Where the booster's moving plastic tail leaves its steel shell, we need a seal that also carries the tail's guide ring. Take the outer end of the shell's neck as zero, positive into the booster.

The neck ends in an inward lip of 1.2 mm sheet with a 42 mm opening; behind it the bore is 46.6 mm. A stop uses the neck from 12.7 onwards. The guide ring is 5.5 mm long, 42.6 to 42.8 mm outside and 38.2 inside, and belongs at 3 to 8.5. The tail slides 32 mm. Being tapered, 3 mm outside the neck it measures 37.6 mm at rest and 37.0 at full stroke.

Inside there can be 80 kPa of vacuum, with normal air outside. Stay within 5 mm outside the neck, because a boot folds up there. Dust is mostly kept out, but expect -30 to 90 °C. Quantity: 100,000 a year.

One EPDM moulding does both jobs, snapped into the neck without a separate retainer. A groove straddles the 1.2 mm lip and locks the seal in both directions. Its body is 47.2 mm across in the 46.6 mm bore, so it is squeezed by 0.3 mm a side and seals there too.

The sliding lip points outwards, so the outside air presses it onto the tail when there is vacuum inside. Its free bore is 35.7 mm. That leaves about 0.95 mm of squeeze a side at rest and 0.65 at full stroke, so the taper never opens a gap.

The guide ring snaps into a 42.4 mm recess between two shoulders, which stand clear of the tail. About 2 mm of rubber behind the ring lets it settle to the tail's line. The seal reaches 9.8 mm into the neck, short of the stop, and 4 mm outside it.

The model, in CadQuery:

```python
"""Rear seal. Z points into the booster; the outer end of the neck, the brief's zero, is at Z = -20."""

import cadquery as cq

SHEET = 1.2
NECK_BORE_R = 21
NECK_R = 24.5
NECK_Z = -20
TAIL_END_R = 18.45
BEARING, BEARING_R = (-17, -11.5), 21.2

outer, floor, lip = NECK_R - SHEET + 0.3, NECK_Z + SHEET, TAIL_END_R - 0.6
back, front = BEARING
fillet = 1.5

# it straddles the neck's edge and holds the guide ring; the air outside presses its lip home
seal = (
    cq.Workplane("XZ")
    .moveTo(20, front + 1.3)
    .lineTo(outer, front + 1)
    .lineTo(outer, floor + fillet)
    .tangentArcPoint((outer - fillet, floor), relative=False)
    .lineTo(NECK_BORE_R + 0.1, floor)
    .lineTo(NECK_BORE_R + 0.1, NECK_Z)
    .lineTo(22.6, NECK_Z)
    .lineTo(21.8, NECK_Z - 1.6)
    .lineTo(20.8, NECK_Z - 2)
    .lineTo(lip + 1.2, NECK_Z - 4)
    .lineTo(lip, NECK_Z - 3.2)
    .lineTo(19.7, NECK_Z - 0.5)
    .lineTo(19.7, back)
    .lineTo(BEARING_R, back)
    .lineTo(BEARING_R, front)
    .lineTo(20, front)
    .close()
    .revolve(360, (0, 0, 0), (0, 1, 0))
)

result = seal
```
